A compression spring pushes up the tail of a brake lever that lies over a hollow steel arm. The spring is too long for the gap, so something must hold its lower end down inside the arm.

Depths and heights are from the arm's top face:

- The arm's top wall is 4.5 mm thick and can be given a round hole at this place.
- The lever's underside is 9.0 mm above, and comes down about 3 mm when the brake is released.
- The spring is 25 mm outside, of 3.2 mm wire, and must be 74.6 mm long with the brake on. It pushes with 280 N, and about 300 N when released.
- A hoisting rope runs along the arm; keep above 90 mm depth.
- It must go in from above, with no access from inside the arm.

Indoor use; 40 a year.

The spring's length fixes the seat: 74.6 − 9.0, or about 65.5 mm below the arm's top face. A cup that hangs by its rim puts it there. It drops in from above, and the spring itself holds it down, so it needs no screws or weld.

At 40 a year it is turned from S235 bar and zinc-plated. The body is 31 mm in diameter, for a 31.3 mm hole in the arm. The bore of 26 mm leaves the spring 0.5 mm all round, so it is guided and can't buckle. The floor is 3 mm thick, with a 17 mm hole; the spring's inside is 18.6 mm, so its whole wire still rests on the floor. The cup ends 68.5 mm down, well above the rope.

The rim is 38 mm across and 2 mm high. It spreads 300 N over the arm's wall at less than 1 MPa, and stays over 3 mm below the released lever.

The part in OpenSCAD (millimetres):

```openscad
// Spring cup.

$fn = 96;

T3 = 3.04;
T34 = 3.42;
FRAME_FLOOR = -170;
LEVER_FLOOR = -92;
BRAKE_SPRING_FITTED = LEVER_FLOOR - FRAME_FLOOR - T34;  // 280 N as fitted, 74.58 long; the two floor heights belong to another place in the machine that uses the same spring
ARM_H = 120.65;
ARM_TOP = ARM_H / 2;
LINING = [18, 38, 3];
SPRING_CUP = [31, 26, 3];  // outside, bore, floor
SPRING_RIM = [38, 2];      // diameter, thickness
BRAKE_LEVER_Z = ARM_TOP + 2 * LINING[2] + T3;

SPRING_FOOT = BRAKE_LEVER_Z - BRAKE_SPRING_FITTED - ARM_TOP;  // the cup hangs by its rim on z = 0
CUP_BOTTOM = SPRING_FOOT - SPRING_CUP[2];
FLOOR_HOLE = 17;
FOOT_CHAMFER = 1;
RIM_CHAMFER = 0.3;
MOUTH_CHAMFER = 0.8;

SPRING_CUP_OUTSIDE = [
    [SPRING_CUP[0] / 2 - FOOT_CHAMFER, CUP_BOTTOM],
    [SPRING_CUP[0] / 2, CUP_BOTTOM + FOOT_CHAMFER],
    [SPRING_CUP[0] / 2, 0],
    [SPRING_RIM[0] / 2, 0],
    [SPRING_RIM[0] / 2, SPRING_RIM[1] - RIM_CHAMFER],
    [SPRING_RIM[0] / 2 - RIM_CHAMFER, SPRING_RIM[1]],
];

// from the mouth down
SPRING_CUP_INSIDE = [
    [SPRING_CUP[1] / 2 + MOUTH_CHAMFER, SPRING_RIM[1]],
    [SPRING_CUP[1] / 2, SPRING_RIM[1] - MOUTH_CHAMFER],
    [SPRING_CUP[1] / 2, SPRING_FOOT],
    [FLOOR_HOLE / 2, SPRING_FOOT],
    [FLOOR_HOLE / 2, CUP_BOTTOM],
];

rotate_extrude()
    polygon(concat(SPRING_CUP_OUTSIDE, SPRING_CUP_INSIDE));
```
